- On overload this part bends and pushes a breaker's trip bar through an M2 calibration screw.
- It lies against an upright heater, 12 mm wide, held by two 2.5 mm rivets. The lower one is the datum; the other is 7 mm higher. The heater's flat face starts 7.5 mm below the datum.
- The screw acts 46.5 mm above the datum and is locked with a nut. The bar's face is 9.75 mm from the heater.
- Hot movement at the screw: about 2.4 mm. Of this, 0.6 mm is a set gap, and the latch lets go after 1.3 mm more. The bar resists with up to 3 N, estimated.
- Yoke legs stand 15.4 mm apart, one on each side. A cross pin's surface is 2.6 mm from the heater, 31.5 mm above the datum.
- The heater reaches about 105 °C at rated current, estimated.
- 60,000 a year, each calibrated after fitting.

A flat strip, riveted at its foot and free at the top, turns heat directly into travel. It is blanked from clad strip, with the thread tapped in it.

Free length and thickness set the movement. From the upper rivet to the screw there are 39.5 mm. At about 15 × 10⁻⁶ × L²/t per kelvin, a 1 mm strip moves 0.023 mm/K, so 2.4 mm takes roughly 100 K. That is to be tested.

Thickness also gives force. At 12 × 1 mm the strip's stiffness is about 8 N/mm, so the bar's 3 N costs 0.4 mm. The remaining 2.0 mm covers the 1.9 mm needed, but no play; to be tested.

At the cross pin the strip has 1.6 mm of room when cold and bends by about 0.9 mm.

Its 12 mm width matches the heater and clears each yoke leg by 1.7 mm. The M2 thread has only 2.5 turns in 1 mm of sheet, so the lock nut shares the hold. The strip runs 4 mm past the screw.

The model, in CadQuery:

```python
"""Bimetal. Origin at its foot; it lies flat, with the M2 calibration thread at its free end."""

import cadquery as cq

HEATER_W = 12
BIMETAL_T = 1
BIMETAL_Y = (16, 71)
RIVET_YS = (20.5, 27.5)
RIVET_HOLE = 2.6
PUSH_Y = 67

result = (
    cq.Workplane("XY")
    .box(HEATER_W, BIMETAL_Y[1] - BIMETAL_Y[0], BIMETAL_T, centered=(True, False, False))
    .edges("|Z")
    .fillet(1.5)
    .cut(
        cq.Workplane("XY")
        .pushPoints([(0, y - BIMETAL_Y[0]) for y in RIVET_YS])
        .circle(RIVET_HOLE / 2)
        .extrude(BIMETAL_T)
    )
    .cut(
        cq.Workplane("XY")
        .center(0, PUSH_Y - BIMETAL_Y[0])
        .circle(2 / 2)
        .extrude(BIMETAL_T)
    )
)
```
